A toy robot's elbow is posed by hand, and this part closes the hinge from outside and forms the point of the elbow. Depths run outward along the hinge axis from the back of the upper arm's disc. The disc is 30 mm across with a rim 4.8 thick; inside 12.6 radius it is only 1.8 thick. A spring washer, 16 across with an 8.4 hole, lies there and must be held at 0.6, where it pushes with 35 N. The forearm's pivot, 7.9 across, ends at 4.5 with two notches 1.4 wide and 1.6 deep, from 2.7 mm radius outward, one toward the wrist and one opposite. A 2.2 mm screw comes through it and reaches 9. The forearm's shell starts 15.2 from the axis; the upper arm's will be cut back to suit, up to 20. Lifting the robot by the forearm tilts the hinge with 0.67 N m. 50,000 a year.

The spring's height decides the friction, so a hub 12.6 mm across ends at 2.4, exactly 0.6 above the disc's web. A central boss lands on the pivot's end at 4.5, and the screw pulls it tight there without squeezing the spring further.

If this part turned against the forearm, each bend of the elbow would work on the screw. Two ribs 1.2 wide enter the pivot's notches and make both turn together.

The outer shell's rim stands 0.2 clear of the disc's. When the hinge is tilted it touches down, and 0.67 N m over some 28 mm is 24 N. Round the elbow's point the rim lies outside the disc and has nothing to touch; a tilt that way lands on both sides of the point, over some 23 mm, with 29 N in all. A 1.5 mm ABS wall carries either. The drum is 15 in radius toward the forearm and swells by about 3.6 at the elbow's point, then narrows to a flat end at 17 with a shallow ring groove. The mould parts at the rim and needs no side core.

CAD program (build123d, mm):

```python
"""Left elbow drum."""

import math
from functools import cache
from build123d import *

WALL = 1.5
RIB = 1.2
DRAFT = math.tan(math.radians(1.5))
FINE_DRAFT = math.tan(math.radians(0.8))  # ribs, bosses and bores
PLAY = 0.1  # a side, between pieces that lie in each other; also what a mould holds
LEAD_IN = 0.4
PEG_D = 3
SOCKET_L = 3.2
PILOT_D = 1.75
PILOT_L = 6
BOSS_D = 4.4
ELBOW_R = 15
ELBOW_PIVOT_D = 8
ELBOW_HUB_D = 12.6
ELBOW_WEB = 1.8
KEY_R = 2.8
KEY_H = 1.5
WASHER_GAP = 0.6
PIVOT_END = 4.5
ELBOW_DRUM, ELBOW_RING_R = [(ELBOW_R, 3.8, 5), (14.8, 3.5, 9.5), (13.3, 1.8, 13.5), (10.3, 0, 17)], 7.6  # radius, lobe, height
ELBOW_LOBE = (0, -0.1, 0.75, 1, 0.85, 0.5, 0.25, 0.05, 0, 0, 0, 0)  # the point of the elbow: its share at every 30 degrees


def both(half, axis=0):
    """The whole outline from its half: mirrored in x, or in y if axis is 1."""
    return [*half, *[tuple(-v if k == axis else v for k, v in enumerate(p)) for p in reversed(half)]]


def oblong(width, height, radius, x=0, y=0):
    return [(x + i * width / 2, y + j * height / 2, radius) for i, j in ((1, -1), (1, 1), (-1, 1), (-1, -1))]


def corners(outline):
    """Each corner with the one before and the one after it."""
    points = [Vector(p[0], p[1]) for p in outline]
    return zip(points[-1:] + points[:-1], points, points[1:] + points[:1])


def inset(outline, distance):
    """The outline moved inward by a distance."""
    turn = math.copysign(1, sum(b.cross(c).Z for _, b, c in corners(outline)))
    moved = []
    for (a, b, c), corner in zip(corners(outline), outline):
        u, v = (b - a).normalized(), (c - b).normalized()
        p = b + Vector(-u.Y - v.Y, u.X + v.X) * (turn * distance / (1 + u.dot(v)))
        moved.append((p.X, p.Y, *[r and max(r - distance * math.copysign(1, turn * u.cross(v).Z), 0.3) for r in corner[2:]]))
    return moved


def spans(outline):
    """The outline as conics (start, corner, end, weight); a straight one has no weight."""
    if len(outline[0]) == 2:
        return [((a + b) / 2, b, (b + c) / 2, 1) for a, b, c in corners(outline)]
    halves = [math.radians((a - b).get_angle(c - b)) / 2 for a, b, c in corners(outline)]
    legs, bends = [corner[2] / math.tan(half) for corner, half in zip(outline, halves)], []
    for k, (a, b, c) in enumerate(corners(outline)):
        room = [0.96 * (p - b).length / (legs[k] + legs[i % len(legs)] + 1e-9) for p, i in ((a, k - 1), (c, k + 1))]
        leg = legs[k] * min(1, *room)
        bends.append((b + (a - b).normalized() * leg, b, b + (c - b).normalized() * leg, math.sin(halves[k])))
    runs = [(bend[2], (bend[2] + following[0]) / 2, following[0], None) for bend, following in zip(bends, bends[1:] + bends[:1])]
    return [span for bend, run in zip(bends, runs) for span in (bend, run) if (span[2] - span[0]).length > 1e-6]


def loop(outline, z=0, slope=(0, 0), crown=None):
    """The outline as a closed wire at a height: on a plane that may slope in x and y, or above a crown."""
    def edge(a, b, c, weight):
        steps = [0, 0.25, 0.5, 0.75, 1] if crown else [0, 0.5, 1] if weight else [0, 1]
        shares = [((1 - t) ** 2, 2 * t * (1 - t) * (weight or 1), t ** 2) for t in steps]
        plan = [(a * i + b * j + c * k) / (i + j + k) for i, j, k in shares]
        points = [Vector(p.X, p.Y, z + (crown_z(crown, p.X, p.Y) if crown else slope[0] * p.X + slope[1] * p.Y)) for p in plan]
        return Edge.make_spline(points, parameters=steps) if crown or weight == 1 else Edge.make_three_point_arc(*points) if weight else Edge.make_line(*points)

    return Wire([edge(*span) for span in spans(outline)])


def stack(outline, *levels):
    """A body ruled through the outline at levels (inset, z)."""
    return Solid.make_loft([loop(inset(outline, d), z) for d, z in levels], ruled=True)


def prism(outline, z0, z1, draft=DRAFT):
    """The outline raised from z0 to z1; it narrows by the draft on the way."""
    return stack(outline, (0, z0), (draft * abs(z1 - z0), z1))


def block(x0, x1, y0, y1, z0, z1, draft=0):
    return prism(oblong(abs(x1 - x0), abs(y1 - y0), 0, (x0 + x1) / 2, (y0 + y1) / 2), z0, z1, draft)


def turned(profile, x=0, y=0):
    """A profile of (radius, z) revolved about an upright axis."""
    face = Face(Wire.make_polygon([(x + r, y, z) for r, z in profile]))
    return Solid.revolve(face, 360, Axis((x, y, 0), (0, 0, 1)))


def post(x, y, d, z0, z1, draft=FINE_DRAFT):
    """A round post that is d across at z0 and grows by the draft toward z1."""
    return turned([(0, z0), (d / 2, z0), (d / 2 + draft * abs(z1 - z0), z1), (0, z1)], x, y)


def bore(x, y, z, way, d=PEG_D, length=SOCKET_L, draft=0):
    """A bore with a lead-in at its mouth; with draft, it is d across at half its length."""
    r, end, mouth, taper = d / 2, z + way * length, LEAD_IN * 0.75, draft * length / 2
    return turned([(0, z), (r + taper + mouth, z), (r + taper, z + way * mouth), (r - taper, end), (0, end)], x, y)


def pilot(x, y, z, way, length=PILOT_L):
    return bore(x, y, z, way, PILOT_D - 0.05, length, FINE_DRAFT)


def crown_centre(crown):
    """A crown is part of a sphere: (x, y, z of a point on it, its slopes there, its radius)."""
    x, y, z, slope_x, slope_y, radius = crown
    return Vector(x, y, z) - Vector(-slope_x, -slope_y, 1).normalized() * radius


def crown_z(crown, x, y):
    centre = crown_centre(crown)
    return centre.Z + math.sqrt(crown[5] ** 2 - (x - centre.X) ** 2 - (y - centre.Y) ** 2)


def lobed(radius, lobe):
    """An outline of the elbow's drum."""
    return [tuple(Vector((radius + lobe * share) / math.cos(math.pi / 12), 0).rotate(Axis.Z, 30 * k))[:2] for k, share in enumerate(ELBOW_LOBE)]


def pivot_keys(play, top):
    """Two ribs in the drum's hub, or their notches in the end of the pivot: the drum turns with the forearm, so its screw can't work loose."""
    return [block(way * (KEY_R - play), way * (ELBOW_PIVOT_D / 2 + 1), -RIB / 2 - play, RIB / 2 + play, PIVOT_END - KEY_H - play, top, -FINE_DRAFT / 2) for way in (1, -1)]


WASHER_SEAT = ELBOW_WEB + WASHER_GAP


def drum(wall):
    profile = inset(both([(r, z, 0) for r, _, z in ELBOW_DRUM]), wall)
    heights = [ELBOW_DRUM[0][2], *[z for _, z, _ in profile[1:]]]
    return Solid.make_loft([loop(lobed(r, lobe), z) for (r, _, _), (_, lobe, _), z in zip(profile, ELBOW_DRUM, heights)], ruled=True)


@cache
def make_left_elbow_drum():
    top, foot = ELBOW_DRUM[-1][2], PIVOT_END + 2 * PLAY
    hub = post(0, 0, ELBOW_HUB_D, WASHER_SEAT, top - 1) - post(0, 0, ELBOW_PIVOT_D + 3 * PLAY, WASHER_SEAT, top, -FINE_DRAFT)
    ties = [block(way * 2, way * 4.5, -RIB / 2 - PLAY, RIB / 2 + PLAY, foot, top - 1, -FINE_DRAFT / 2) for way in (1, -1)]
    with BuildPart() as part:
        add(drum(0) - drum(WALL), clean=False)
        add([hub, post(0, 0, BOSS_D, PIVOT_END, top - 1), *pivot_keys(0, foot), *ties], clean=False)
        add(pilot(0, 0, PIVOT_END, 1, top - WALL - PIVOT_END), clean=False, mode=Mode.SUBTRACT)
        add(turned([(ELBOW_RING_R - 0.5, top), (ELBOW_RING_R - 0.2, top - 0.4), (ELBOW_RING_R + 0.2, top - 0.4), (ELBOW_RING_R + 0.5, top)]), clean=False, mode=Mode.SUBTRACT)
    return part.part


result = make_left_elbow_drum()
```
